Under the knob that sets a mower's cutting height, a plate must cover the deck, show the setting and keep what lies below in place. Datum: the knob's axis and the deck's top face, x forward.

- Knob: a stem of 14.3 mm, and a flange 80 mm across with its underside at 2.2 mm and a height scale near its edge. It turns by 320°, and people lean on it.
- An O-ring lies round the stem in a recess of the deck, 17.3 mm across and open at the top.
- A boss of 9 mm rises 12.8 mm from the deck at x = −14, into the hollow knob; the plate must pass round it.
- Four 2.9 mm tapping screws at x = 37 and −39, y = ±40; heads 5.5 mm.
- A raised fence on the deck: 50.5 mm behind, 51.5 mm ahead, 60 mm to each side.
- Sun and rain; 20,000 a year.

The plate is seen and stands in the sun, so it is ASA, moulded with an edge gate in a two-part mould.

It is 3 mm thick and 99 x 104 mm, with the rear corners cut off, and fits inside the fence. A round recess, 81.5 mm across and 1 mm deep, takes the knob's flange. Its floor lies 0.2 mm under the flange, so the knob turns freely and rests on the plate when someone leans on it.

The centre hole is 14.6 mm: loose on the stem, yet small enough to hold the O-ring down. A 9.3 mm hole passes the boss.

A triangle 0.4 mm deep, just ahead of the recess, points at the scale. The four screws lie outside the flange. Their heads sit in 6.2 mm counterbores that leave 1.5 mm of plastic to clamp.

The part in CadQuery (millimetres):

```python
"""Dial plate. The knob's axis stands at x = CUTTER_X, y = 0; the deck's top face is at z = DECK_Z."""

import cadquery as cq

WALL = 3
CUTTER_X = -125
DECK_Z = 172
DIAL = [(-175, 42, 2), (-165, 52, 2), (-76, 52, 10)]
DIAL_SCREWS = [(-88, 40), (-164, 40)]
KNOB_FLANGE = 80
KNOB_STEM = 14.3
DETENT_R = 14
DETENT = (CUTTER_X - DETENT_R, 0)


def both(places):
    """Each place and its mirror image across the centre plane."""
    return [(p[0], side * p[1], *p[2:]) for p in places for side in (1, -1)]


def whole(half):
    """An anticlockwise outline from its half on +y, which runs from tail to front."""
    return [(p[0], -p[1], *p[2:]) for p in half] + [p for p in half[::-1] if p[1]]


def rounded(corners):
    """An anticlockwise polygon of (x, y, radius)."""
    points = [(x, y) for x, y, _ in corners]
    sketch = cq.Sketch().polygon(points + points[:1])
    for x, y, radius in corners:
        sketch = sketch.vertices(cq.NearestToPointSelector((x, y, 0))).fillet(radius).reset()
    return sketch


top = DECK_Z + WALL
plate = (
    cq.Workplane("XY", origin=(0, 0, DECK_Z))
    .placeSketch(rounded(whole(DIAL)))
    .extrude(WALL, taper=1)
    .copyWorkplane(cq.Workplane("XY", origin=(0, 0, top)))
    .pushPoints([(CUTTER_X, 0)])
    .cboreHole(KNOB_STEM + 0.3, KNOB_FLANGE + 1.5, 1)
    .pushPoints([DETENT])
    .hole(9.3)
    .pushPoints(both(DIAL_SCREWS))
    .cboreHole(3.3, 6.2, 1.5)
    .transformed(offset=(CUTTER_X + 46, 0, 0), rotate=(0, 0, 180))
    .polygon(3, 2 * 3.4)
    .cutBlind(-0.4)
)

result = plate
```
